An abrasive belt, 7 mm wide, 0.5 mm thick and 195 mm long, runs over a driven pulley of 14 mm diameter and this free-turning wheel. The wheel turns on a fixed steel stud of 5.9 mm diameter, with 9.2 mm between the stud's collar and its clip. The two axes are 73.7 mm apart, and a spring pulls the stud away with about 12 N. Belt speed is 1.3 m/s, for about a second at a time, among grit and lint and without regular oiling. The belt must not climb off. Each machine has two, so 6,000 are needed a year.

The belt's length sets the diameter: 2 × 73.7 + π × (7 + 8) = 195 mm, so the wheel's radius is 8 mm. The sprung stud takes up the rest.

Acetal runs dry on steel, so no bearing is needed. The bore is 6 mm and 9 mm long, which leaves 0.2 mm of end play on the stud. Pressure is 12 / (6 × 9) = 0.22 MPa, and the bore slides at about 0.5 m/s in short runs.

Flanges 18 mm across stand 1 mm over the running face, twice the belt's thickness, and are 7.4 mm apart. They keep the belt in line with 0.2 mm on each side.

It is turned from rod and its bore reamed, with no mould to pay for.

The model, in CadQuery:

```python
"""Idler."""

import cadquery as cq

IDLER_R = 8
BELT_WIDE = 7

result = (
    cq.Workplane("XZ")
    .polyline([
        (3, -1),
        (IDLER_R + 1, -1),
        (IDLER_R + 1, -0.2),
        (IDLER_R, -0.2),
        (IDLER_R, BELT_WIDE + 0.2),
        (IDLER_R + 1, BELT_WIDE + 0.2),
        (IDLER_R + 1, BELT_WIDE + 1),
        (3, BELT_WIDE + 1),
    ])
    .close()
    .revolve(360, (0, 0, 0), (0, 1, 0))
)
```
